- Job: carry a rubber end-stop block and fix it to a cast lug on a robot's lower arm.
- Datum: centre of the block's foot.
- The block's foot is 70 × 62 mm with 6 mm corners, and is bonded on all over. Two wells of 12 mm run through the block at 17 mm either side of centre, along its 70 mm side.
- The lug has a flat face behind the block and two M6 threads, 14 mm deep, in line with the wells. Its edges are rounded: the flat spans the middle 58 mm of the block's 70 mm side, and stops 3 mm short at one end of the 62 mm side.
- In an overrun the block takes up to 1.9 kJ while it shortens by about 36 mm.
- Workshop air with oil mist.
- Each robot has two: 4,000 a year.

In an overrun the mean force is 1,900 J / 0.036 m = 53 kN. Rubber stiffens as it is squeezed, and ends at some 3.2 times the mean: about 170 kN, or 40 MPa over 70 × 62 mm. The lug backs the plate, so most of it is squeezed and hardly bent. Only the edges overhang the lug's flat, by up to 6 mm. They bend with 40 × 6² / 2 = 720 N mm per mm of edge, which is 270 MPa in 4 mm plate. S235 starts to yield at 235 MPa, but a flat section gives way only at 1.5 times that, 350 MPa. The edges may take a slight set in a full overrun, and plain S235 is enough.

The outline follows the block's foot, corners included. The bond then covers the whole face and no steel edge stands out for the striker to catch.

Two 6.6 mm holes, 34 mm apart, take the M6 screws. Their 10 mm heads pass down the wells and bear on the steel, so the rubber never carries the clamp force.

At 4 mm the plate is stiff enough to handle and bond flat, and an M6 × 16 screw still has 12 mm in the lug. It is a flat blank with two holes, cut by laser without a tool, and zinc-plated against the damp.

CAD program (OpenSCAD, mm):

```openscad
// Elbow damper plate. z = 0 is the face on the lug; the block's foot is bonded on at z = 4.

$fn = 96;

width = 70;
thick = 62;
corner_radius = 6;
screw_clear = 6.6;  // M6
damper_plate = 4;
damper_screws = [[-17, 0], [17, 0]];
eps = 0.01;

module rounded_rectangle(size, r) {
    offset(r = r)
        square([size[0] - 2 * r, size[1] - 2 * r], center = true);
}

difference() {
    linear_extrude(height = damper_plate)
        rounded_rectangle([width, thick], corner_radius);
    for (p = damper_screws)
        translate([p[0], p[1], -eps])
            cylinder(d = screw_clear, h = damper_plate + 2 * eps);
}
```
